Each end of a wound stator tooth needs an insulator that carries the wire round the steel. The tooth is 4.8 mm wide. Its shoe, 7 mm wide, lies inside radius 17.65 and its yoke outside 26.7, and a 1.4 mm square hole sits on its centreline at radius 26.8. Film liners, 0.25 mm thick, cover both flanks and run 2 mm past the steel. Wire of 0.75 mm is wound between shoe and yoke, its end turns standing up to 6.1 mm off the steel at the rear and 8.8 mm at the front, where they are later potted in resin. A circuit board must rest 6.8 mm off the steel, near the yoke. Neighbouring caps start at planes 15 degrees either side of the centreline; the room lies between radii 16.3 and 29, and is 6.5 mm high inside radius 21. During assembly a housing at 180 °C is slid over the stator. Output is 240,000 caps a year.

Heat picks the material: PPS with 40 % glass stands the 180 °C housing. It is moulded, with the parting at the face that lies on the steel.

The saddle is as wide as the tooth, so the liners run straight on over it. It stands 2.8 mm high: 2 mm of straight side for the liner's lap, then a 0.8 mm radius that the wire can follow.

Two cheeks hold the winding. The inner one is 1 mm thick and 5.5 mm high. The outer one is 1.3 mm thick and 6.8 mm high, so at the rear it clears the end turns and carries the board. At the front the last four turns cross above it, by up to 2 mm, and only the wire's tension holds them there until they are potted. A hollow under the saddle keeps its walls near 1.3 mm.

A square peg and two lips locate the cap. The peg alone does not keep it from turning: with 0.05 mm of play a side and corners rounded to 0.3 mm, it turns 9 degrees each way in its hole, which swings the inner cheek 1.5 mm sideways and the saddle off the tooth's flanks. So the inner cheek is 8.4 mm wide and has a lip at each end, 0.65 mm thick and reaching 1.5 mm down past the steel's face. The lips stand 7.1 mm apart and straddle the shoe, which leaves the cap about 0.6 degrees each way; the cheek's corners lie 0.25 mm inside the planes where the neighbouring caps start. The gate is at the peg's tip, where its mark stands free in the hole.

The model, in FreeCAD:

```python
"""Tooth cap. Insulates one end of a tooth: a saddle between two cheeks, flush with the iron so that the liners run on over it. The outer cheek carries the link board."""

import math

import FreeCAD as App
import Part
from FreeCAD import Vector

LEAST_DRAFT = 0.7
CORE_DRAFT = 3
TOOTH_W = 4.8
SHOE_AT = 17.65
YOKE_AT = 26.7
PEG_AT = 26.8
PEG_W = 1.3
PEG_H = 1.5
LINER_LAP = 2
SADDLE_R, CAP_WALL, CAP_BACK = 0.8, 1, 1.3
SADDLE_H = LINER_LAP + SADDLE_R
CAP_INNER, CAP_OUTER = (8.4, 5.5), (13, 6.8)  # width and height of the cap's two cheeks
LIP_T, LIP_H = 0.65, 1.5  # the lips stand 7.1 apart, astride the 7 mm shoe
CHEEKS = [(SHOE_AT - CAP_WALL / 2, CAP_WALL, CAP_INNER), (YOKE_AT + CAP_BACK / 2, CAP_BACK, CAP_OUTER)]


def rectangle(x, y, z, length, width, radius=0):
    """Wire of a level rectangle about (x, y, z), with rounded corners if a radius is given."""
    a, b = length / 2 - radius, width / 2 - radius
    centres = [Vector(x + i * a, y + j * b, z) for i, j in ((1, 1), (-1, 1), (-1, -1), (1, -1))]
    if radius == 0:
        return Part.makePolygon(centres + centres[:1])
    corners = []
    for i, centre in enumerate(centres):
        angles = [math.radians(90 * i + turn) for turn in (0, 45, 90)]
        corners.append([centre + Vector(math.cos(t), math.sin(t), 0) * radius for t in angles])
    edges = []
    for i, corner in enumerate(corners):
        edges.append(Part.Arc(*corner).toShape())
        edges.append(Part.LineSegment(corner[2], corners[(i + 1) % 4][0]).toShape())
    return Part.Wire(edges)


def tapered_block(x, y, length, width, height, taper, radius=0):
    """Block from z = 0 to height, which may be negative, narrowing away from z = 0."""
    inset = abs(height) * math.tan(math.radians(taper))
    foot = rectangle(x, y, 0, length, width, radius)
    end = rectangle(x, y, height, length - 2 * inset, width - 2 * inset, radius - inset if radius else 0)
    return Part.makeLoft([foot, end], True, True)


start = SHOE_AT - CAP_WALL / 2
top_w = TOOTH_W - 2 * SADDLE_H * math.tan(math.radians(LEAST_DRAFT))
profile = Part.makePolygon([
    Vector(start, -TOOTH_W / 2, 0),
    Vector(start, TOOTH_W / 2, 0),
    Vector(start, top_w / 2, SADDLE_H),
    Vector(start, -top_w / 2, SADDLE_H),
    Vector(start, -TOOTH_W / 2, 0),
])
saddle = Part.Face(profile).extrude(Vector(YOKE_AT - SHOE_AT + CAP_WALL, 0, 0))
top_edges = [e for e in saddle.Edges if e.CenterOfMass.z > SADDLE_H - 0.01 and e.BoundBox.XLength > 1]
saddle = saddle.makeFillet(SADDLE_R, top_edges)

cheeks = [tapered_block(middle, 0, wall, width, height, LEAST_DRAFT) for middle, wall, (width, height) in CHEEKS]
part = saddle.multiFuse(cheeks).removeSplitter()

pocket = tapered_block((SHOE_AT + YOKE_AT) / 2, 0, YOKE_AT - SHOE_AT - 2, TOOTH_W - 2 * CAP_BACK, SADDLE_H - CAP_BACK, 10, 0.8)
part = part.cut(pocket)

peg = tapered_block(PEG_AT, 0, PEG_W, PEG_W, -PEG_H, CORE_DRAFT, 0.3)
# lips under the inner cheek's ends, so that the cap cannot turn on its peg
lips = [
    tapered_block(SHOE_AT - CAP_WALL / 2, side * (CAP_INNER[0] - LIP_T) / 2, CAP_WALL, LIP_T, -LIP_H, LEAST_DRAFT)
    for side in (-1, 1)
]
part = part.multiFuse([peg] + lips).removeSplitter()

result = part
Part.show(result)
```
